Behind the deck of a small indoor rover, a sloping cover closes the bay that holds the power board, and it must come off by itself for repairs. Measure s from the deck's rear edge down the 17° slope, and x from the centreline. Two side flanges offer flat seats from x = ±118 to ±130.5, between s = 1 and 39. The rear panel offers another across the full width, flat from s = 61 to 79, and its outer face cuts the slope at s = 81.6. The body's sides are at x = ±134. The cover carries nothing but an occasional hand. The air is dry, and 100 are needed a year.

With no load to carry and seats on three sides, a flat 1.5 mm sheet is enough. Keeping it separate from the deck means that the power board can be reached without unscrewing the deck.

The blank is laser-cut from 5052-H32, 262 mm wide and 79.5 mm long. It starts 0.5 mm from the deck's edge and stops 1.6 mm short of the rear panel's face, which leaves room for coating and folding errors. Six 3.4 mm holes lie at x = ±123.5: two on each side flange, at s = 12 and 31, and one at each end of the panel's flange, at s = 68.

The corners have a 2 mm radius. A router breaks the edges before powder coating, since the sheet is handled whenever the bay is opened.

CAD program (build123d, mm):

```python
"""Hood. y runs down the slope from the deck's edge."""

from build123d import *

SIDES = (1, -1)
CLEAR = {3: 3.4, 4: 4.5, 5: 5.5, 8: 8.4}
SHEET = 1.5
BEND_R = 2
DECK_X = 131
DECK_SCREW_X = 123.5
HOOD_L = 80  # rear hood
HOOD_SILL_S, HOOD_PANEL_S = (12, 31), 68  # its screws, down the slope
HOOD_HOLES = [(side * DECK_SCREW_X, s) for s in (*HOOD_SILL_S, HOOD_PANEL_S) for side in SIDES]

with BuildPart() as hood:
    with BuildSketch(), Locations((0, (HOOD_L + 0.5) / 2)):
        RectangleRounded(2 * DECK_X, HOOD_L - 0.5, BEND_R)
    extrude(amount=SHEET)
    with Locations(*HOOD_HOLES):
        Hole(CLEAR[3] / 2)

result = hood.part
```
